This part hangs on the right flank of a tilting patient bed and takes the push of the link that raises it. From the bed's foot pivot, x forward and z up the bed, it lies against a 12 mm steel end plate that covers x 30 to 96 and z 480 to 716 and can be tapped; the link turns outside it at (123, 338) on a steel pin with a 20 mm spigot and a 36 mm collar, 5 mm thick, that must end flush, and a gas strut of 800 N turns inside it at (8, 670) on an M8 shoulder screw. With the bed flat, the link lies across the area over the end plate, 1.5 mm outside the part's outer face. The link pushes with 11.3 kN at flat, mostly toward the foot and 9 mm outside the outer face, and with about 3.7 kN at 30° of tilt, then mostly forward; it is in plain view, and 60 are needed a year.

The link's pivot lies well below the end plate, so the part is a plate for screws with a bar reaching down from it. I cut both in one from 20 mm 6061-T6, then mill, drill and anodise it.

The bar is 55 mm wide. Just below the plate the push bends it both ways: about 45 MPa in its plane, 11.0 kN × 19 mm / 2703 mm³ = 77 MPa across it, and 11 MPa of tension. That is about 130 MPa, roughly half of yield. This includes both faces' 3 mm flutes; the pin's hole needs testing.

The screwed area is milled down to 14 mm, so that button heads, 4.4 mm high, pass 3.1 mm under the link; cap heads, 8 mm high, would hit it. Thirteen M8 button screws hold it; at 30° of tilt the worst one takes about 1.5 kN, which friction carries. The pin's hole is 20 mm, with a 5 mm deep recess for its collar. A small ear carries the strut's M8 thread. The bar's inner face also has five blind M5 threads.

CAD program (CadQuery, mm):

```python
"""Right side arm, drawn from outside: x forward and y up the bed, from the foot pivot. The inner face lies on z = 0, and z points outward."""

import math
import cadquery as cq

CLEAR = {3: 3.4, 4: 4.5, 5: 5.5, 6: 6.6, 8: 9, 10: 11, 12: 13}  # ISO 273 clearance holes
PITCH = {3: 0.5, 4: 0.7, 5: 0.8, 6: 1, 8: 1.25, 10: 1.5, 12: 1.75, 16: 2}
CORE = {3: 2.5, 4: 3.3, 5: 4.2, 6: 5, 8: 6.8, 10: 8.5, 16: 14}
PLAY = 0.1
BUSH_D = 20
LINK_PIN, STRUT_PIN = (123, 338), (8, 670)
PIN_COLLAR = (36, 5)
ARM_T = 20
ARM_STEP = 6
ARM_FLUTE, FLUTE_DEPTH = (106, 128, 440, 680, 9), 3  # in both faces of the bar
ARM_TAPS, ARM_TAP_DEPTH = [(143, z) for z in range(440, 641, 50)], 6  # M5, in the bar's inner face
ARM_SCREWS = [(x, z) for x in (48, 78) for z in range(535, 656, 30)] + [(x, 700) for x in (43, 63, 83)]


def flat(corners, t):
    """A plate on z = 0 through corners (x, y), or (x, y, radius)."""
    plate = cq.Workplane("XY").polyline([c[:2] for c in corners]).close().extrude(t)
    for x, y, r in [c for c in corners if len(c) == 3]:
        plate = plate.edges("|Z").edges(cq.selectors.NearestToPointSelector((x, y, t / 2))).fillet(r)
    return plate


def rectangle(x0, x1, y0, y1, z, height):
    """A block between the given sides, from z upward."""
    return cq.Workplane("XY", origin=(x0, y0, z)).box(x1 - x0, y1 - y0, height, centered=False)


def holes(points, d, z=0, depth=ARM_T):
    """Bars for holes from z upward; without a depth they go through."""
    return cq.Workplane("XY", origin=(0, 0, z)).pushPoints(points).circle(d / 2).extrude(depth)


ARM_PLATE_FRONT = 100

x, z = STRUT_PIN
corners = [(28, 471, 6), (ARM_PLATE_FRONT, 471, 8), (ARM_PLATE_FRONT, 314, 20), (155, 314, 24), (155, 698, 4), (ARM_PLATE_FRONT, 698), (ARM_PLATE_FRONT, 713, 4), (28, 713, 4), (28, z + 20), (x - 14, z + 14, 12), (x - 14, z - 14, 12), (28, z - 26)]
arm = (
    flat(corners, ARM_T)
    .cut(holes(ARM_SCREWS, CLEAR[8]))
    .cut(holes([LINK_PIN], BUSH_D))
    .cut(holes([STRUT_PIN], 8))
    .cut(holes([LINK_PIN], PIN_COLLAR[0] + 2 * PLAY, ARM_T - PIN_COLLAR[1], PIN_COLLAR[1]))
    .cut(rectangle(-30, ARM_PLATE_FRONT, 460, 730, ARM_T - ARM_STEP, ARM_STEP))
)

*flute, flute_r = ARM_FLUTE
for z in (0, ARM_T - FLUTE_DEPTH):
    arm = arm.cut(rectangle(*flute, z, FLUTE_DEPTH).edges("|Z").fillet(flute_r))

# blind threads, with their core holes three pitches deeper
arm = arm.cut(holes(ARM_TAPS, 5, depth=ARM_TAP_DEPTH))
arm = arm.cut(holes(ARM_TAPS, CORE[5], depth=ARM_TAP_DEPTH + math.ceil(3 * PITCH[5])))

result = arm
```
